- 800,000 a year, four per aircraft.
- Stands a 12 g toy quadcopter on tables and floors without scratching or sliding, and stays on in rough landings.
- Datum: centre of the leg's flat lower end, z up, mm.
- The leg end is flat out to Ø3.4. Its hole is Ø2.4 at the mouth, narrows to Ø1.9 at z 0.35 and stays so up to z 1.4.
- Above z 1.4 the leg is hollow, at least Ø2.6, for another 4 mm, and open at its top while the foot is fitted.
- The floor lies 1 to 2 mm below the leg end.
- Worst load: 12.5 N straight down, when a hand leans on the aircraft.
- Indoors and dry. Fitted by hand from below.

Grip on a smooth table and fitting by hand both point to rubber. I compression mould it in natural rubber, parted at the shoulder, so that any flash lies against the leg and not on the floor side.

The dome is 3 mm across and 1.4 mm high. The 2.0 mm stem is squeezed by the 1.9 mm hole, so it does not rattle. Above the hole a 2.5 mm barb opens out and sits 0.3 mm over the ledge on each side. Its tip tapers to 1.4 mm, which enters the hole easily.

Under a leaning hand the dome bears on the ring between the 2.4 mm mouth and its own 3 mm edge: 12.5 N / 2.5 mm² = 5 MPa. The rubber will squash there. Whether it recovers is to be tested.

The part in OpenSCAD (millimetres):

```openscad
// Foot. A dome on a stem, whose barb springs out over the ledge in the leg.
//
// z = 0 is the dome's lowest point, on the floor; the brief's datum, the leg's lower end, is at z = 1.4 here.

$fn = 96;

foot_d = 3;
foot_height = 1.4;
stem_d = 2;
stem_length = 1.4;
barb_d = 2.5;
barb_length = 1.1;
barb_ledge = foot_height + stem_length;

top = barb_ledge + barb_length;

// The dome's arc is level at the axis and ends at the foot's rim.
dome_r = (pow(foot_d / 2, 2) + pow(foot_height, 2)) / (2 * foot_height);
dome_angle = acos((dome_r - foot_height) / dome_r);
dome_steps = 24;

rotate_extrude()
    polygon(concat(
        [for (i = [0 : dome_steps])
            let (a = dome_angle * i / dome_steps)
            [dome_r * sin(a), dome_r * (1 - cos(a))]],
        [
            [stem_d / 2, foot_height],
            [stem_d / 2, barb_ledge],
            [barb_d / 2, barb_ledge],
            [barb_d / 2, barb_ledge + 0.25],
            [stem_d / 2 - 0.3, top],
            [0, top]
        ]
    ));
```
